This is the floor of an indoor robot's base, 2,000 a year; positions are x/y in mm from its centre, front −y. Below hang casters (±42/±181, M5 on a 40 square, 150 N each), wheel pivots (M6, ±121.9/−137, ±121.9/−103), battery tray (M4, ±96/−78, ±96/86), bumper mounts (M4, ±106/±193) and 11 mm sensor plugs (0/−217, ±186/−101, −10/217; M3 at ±11 in x); above stand pillars to a deck 125 up (M6, ±118/−160, ±112/−58, ±150/112), battery strap (M4, ±96/40), driver (M4, ±71/138, ±71/182), board (M3, ±90.5 and 0/−195.5, ±90.5 and 0/−108.5), switches and clips (M3, ±138/±167, ±122/±183, −21/−216, −43/−216, ±142/−139). Clear tyres (x from 166, y ±87), arms (x 128–184, y −70–36), motor leads (x 101–139, y −10–14), battery (169×204 at 0/4), screwdrivers (±178/±122) and a bumper at radius 231.

Nearly everything here bolts to one level, so a flat disc does the job: S235, laser cut, tapped and zinc plated, with no bends. At 6.35 mm thick it takes the casters' M5 screws 5.5 mm deep, or 1.1 diameters of thread, so no nuts are needed on top.

The radius is 229 mm, just inside the closing bumper. The wheel wells leave 2.5 mm beside the tyres. Holes of 11 mm pass both the sensor plugs and a screwdriver.

The battery and lead openings leave two ties only 12.6 mm wide. Bending alone under one pair of casters, they would see 300 N × 183 mm / 2 / 85 mm³ = 323 MPa and yield. They therefore rely on the deck: as a pair 130 mm apart, the plates carry that moment as about 420 N of pull, or 3 MPa in the ties. The local bending that remains is to be tested.

The part in CadQuery (millimetres):

```python
"""Chassis plate."""

import math
import cadquery as cq

WALL = 3
SKIRT = [(233, 28), (241, 52), (247, 90), (250, 145), (248.5, 182), (245.5, 207)]  # radius, height
LOW_MOUNT, HIGH_MOUNT = (106, 193), (178, 122)  # rubber mounts of each skirt half, under chassis plate and deck
THIN = 1.9
SLAB = 6.35
CLEAR = {3: 3.4, 4: 4.5, 5: 5.5, 6: 6.6}
WHEEL_D, WHEEL_W, TRACK = 165, 48, 380
ARM_X = 146
ARM_W = 30
PIVOT_Y = -120
PIVOT_PLAY = 0.2
BUSH_FLANGE = 1
BRACKET, BRACKET_PITCH = (15.875, 48, 38.1), 34
CASTER_AT = (42, 181)
CASTER_HOLES = 40
PLATE_R = 229
PLATE_Z = 70
PLATE_TOP = PLATE_Z + SLAB
STANDOFFS = [(118, -160), (112, -58), (150, 112)]
BATTERY = (160, 204, 96)
BATTERY_Y = 4
TRAY_SCREW_X = 96
TRAY_SCREW_Y = 82
STRAP_Y = 40
DRIVER_Y, DRIVER_HOLES = 160, (142, 44)
POWER_BOARD = (190, 96)
POWER_BOARD_AT = (0, -152)
BOARD_INSET = 4.5
CLIFFS, CLIFF_HOLES, CLIFF_SOCKET = {"front": (0, -217), "left": (186, -101), "right": (-186, -101), "rear": (-10, 217)}, 22, 11
BUMPER_ANGLES, BUMPER_GAP = (0, 45, -45, 135, -135), 2  # the gap between lever and skirt at rest
BUMPER_BODY, BUMPER_OFFSET, BUMPER_HOLES = (29, 14, 7), (32, 25), 22  # the body's middle, from the lever's tip
CLIP_REACH = 17
CLIFF_CLIP = (142, -122)  # on the chassis plate


def both(points):
    """The points, and their mirror images across x = 0."""
    return [(side * x, y) for x, y in points for side in (1, -1)]


def grid(size, about=(0, 0)):
    """The four corners of a hole pattern."""
    return [(about[0] + i * size[0] / 2, about[1] + k * size[1] / 2) for i in (1, -1) for k in (1, -1)]


def board_holes(size, about=(0, 0)):
    """One in each corner; a long board has two more in the middle."""
    corners = grid([s - 2 * BOARD_INSET for s in size], about)
    return corners + [(about[0], y) for _, y in corners[:2] if size[0] > 120]


def openings(points, width, height, radius):
    """Cutters for openings with rounded corners."""
    return cq.Workplane("XY").pushPoints(points).rect(width, height).extrude(SLAB).edges("|Z").fillet(radius)


def skirt_radius(z):
    belly = cq.Edge.makeSpline([cq.Vector(r, 0, height) for r, height in SKIRT])
    low, high = 0.0, 1.0
    for _ in range(40):
        middle = (low + high) / 2
        if belly.positionAt(middle).z < z:
            low = middle
        else:
            high = middle
    return belly.positionAt(low).x


BRACKET_X = ARM_X - ARM_W / 2 - PIVOT_PLAY - BUSH_FLANGE - BRACKET[0] / 2
BRACKET_SCREWS = both([(BRACKET_X, PIVOT_Y + k * BRACKET_PITCH / 2) for k in (1, -1)])
CASTERS = [(x, y) for y in (-CASTER_AT[1], CASTER_AT[1]) for x in (CASTER_AT[0], -CASTER_AT[0])]
TRAY_HALF = BATTERY[0] / 2 + 2.5 + THIN
TRAY_SCREWS = grid((2 * TRAY_SCREW_X, 2 * TRAY_SCREW_Y), (0, BATTERY_Y))
STRAP_SCREWS = both([(TRAY_SCREW_X, STRAP_Y)])
CLIFF_SCREWS = [(x + k * CLIFF_HOLES / 2, y) for x, y in CLIFFS.values() for k in (1, -1)]
LOW_MOUNTS, HIGH_MOUNTS = [both([(x, way * y) for way in (-1, 1)]) for x, y in (LOW_MOUNT, HIGH_MOUNT)]
BUMPER_R = skirt_radius(PLATE_TOP + BUMPER_BODY[2] / 2) - WALL - BUMPER_GAP


def bumper_screws(angle):
    """A switch stands on the chassis plate, turned over where that keeps its body clear of the access holes."""
    side = -1 if angle % 180 < 90 else 1
    c, s = math.cos(math.radians(angle)), math.sin(math.radians(angle))
    y = BUMPER_OFFSET[1] - BUMPER_R
    xs = [side * (BUMPER_OFFSET[0] + k * BUMPER_HOLES / 2) for k in (1, -1)]
    return [(x * c - y * s, x * s + y * c) for x in xs]


PLATE_BUMPER_SCREWS = [p for angle in BUMPER_ANGLES for p in bumper_screws(angle)]
PLATE_CLIPS = both([(CLIFF_CLIP[0], CLIFF_CLIP[1] - CLIP_REACH)])

plate = (
    cq.Workplane("XY")
    .circle(PLATE_R)
    .extrude(SLAB)
    .cut(openings(both([(TRACK / 2 - WHEEL_W / 2 - 2.5 + 50, 0)]), 100, WHEEL_D + 16, 4))  # wheel wells
    .cut(openings(both([(ARM_X + 10, -17)]), 60, 110, 6))  # room for the springs and the arms' saddles
    .cut(openings(both([(ARM_X - 26, 2)]), 42, 28, 8))  # room for the motors' leads at full droop
    .cut(openings([(0, BATTERY_Y)], 2 * TRAY_HALF + 4, BATTERY[1] + 8, 2))
)

result = (
    plate.faces(">Z")
    .workplane(origin=(0, 0, SLAB))
    .pushPoints(both(STANDOFFS) + BRACKET_SCREWS)
    .hole(CLEAR[6])
    .pushPoints([*CLIFFS.values(), *HIGH_MOUNTS])  # a driver reaches the skirts' upper screws from below
    .hole(CLIFF_SOCKET)
    .pushPoints([p for at in CASTERS for p in grid((CASTER_HOLES, CASTER_HOLES), at)])
    .hole(5)
    .pushPoints(TRAY_SCREWS + STRAP_SCREWS + grid(DRIVER_HOLES, (0, DRIVER_Y)) + LOW_MOUNTS)
    .hole(4)
    .pushPoints(board_holes(POWER_BOARD, POWER_BOARD_AT) + CLIFF_SCREWS + PLATE_BUMPER_SCREWS + PLATE_CLIPS)
    .hole(3)
)
```
